We need a round guard for the middle of a machine head, to keep fingers and splashes away from a moving crossbar.

Datum: the head's axis, on top of the gearbox. The gearbox is 136 mm across. A flange closes the space at 123 mm above it. Four posts, 12 mm in diameter, stand between the two at (±50, ±29) mm. They carry the head's weight and all the screws' clamping force, and that must stay so.

In use the head sinks into a coil with a 140 mm bore and must not rub there. The guard has no load of its own. It sees 15 to 35 °C and is wiped with 70% ethanol. It has to come off for service once the flange is removed. Volume: 150 a year.

A plain acetal tube, turned inside and outside, closes the gap and needs no fixings.

The outside is 136 mm, flush with the gearbox, which leaves 2 mm all round in the coil. The posts' outermost points lie 63.8 mm from the axis (57.8 + 6). A 128 mm bore has a radius of 64 mm, so the posts centre the tube with 0.2 mm of play. That gives a 4 mm wall, ample for a guard without load.

The length is 122.6 mm, 0.4 mm less than the space. The posts therefore keep the clamping force. The gap also allows for heat: acetal grows about 0.11 mm per metre and kelvin, so 20 K lengthens the tube by 0.27 mm.

Once the flange is off, the tube lifts straight up over the posts.

CAD program (OpenSCAD, mm):

```openscad
// Head housing.

$fn = 180;

HEAD_D = 136;
HEAD_WALL = 4;
GEARBOX_Z = 90;
DISC = 6;
CASE_H = 30;
GEARBOX_TOP = GEARBOX_Z + 2 * DISC + CASE_H;
FLANGE_Z = 255;
HOUSING_L = FLANGE_Z - GEARBOX_TOP - 0.4;
eps = 0.01;

module disc(d, z0, z1) {
    translate([0, 0, z0])
        cylinder(d = d, h = z1 - z0);
}

outer = HEAD_D;
inner = HEAD_D - 2 * HEAD_WALL;
length = HOUSING_L;

difference() {
    disc(outer, 0, length);
    disc(inner, -eps, length + eps);
}
```
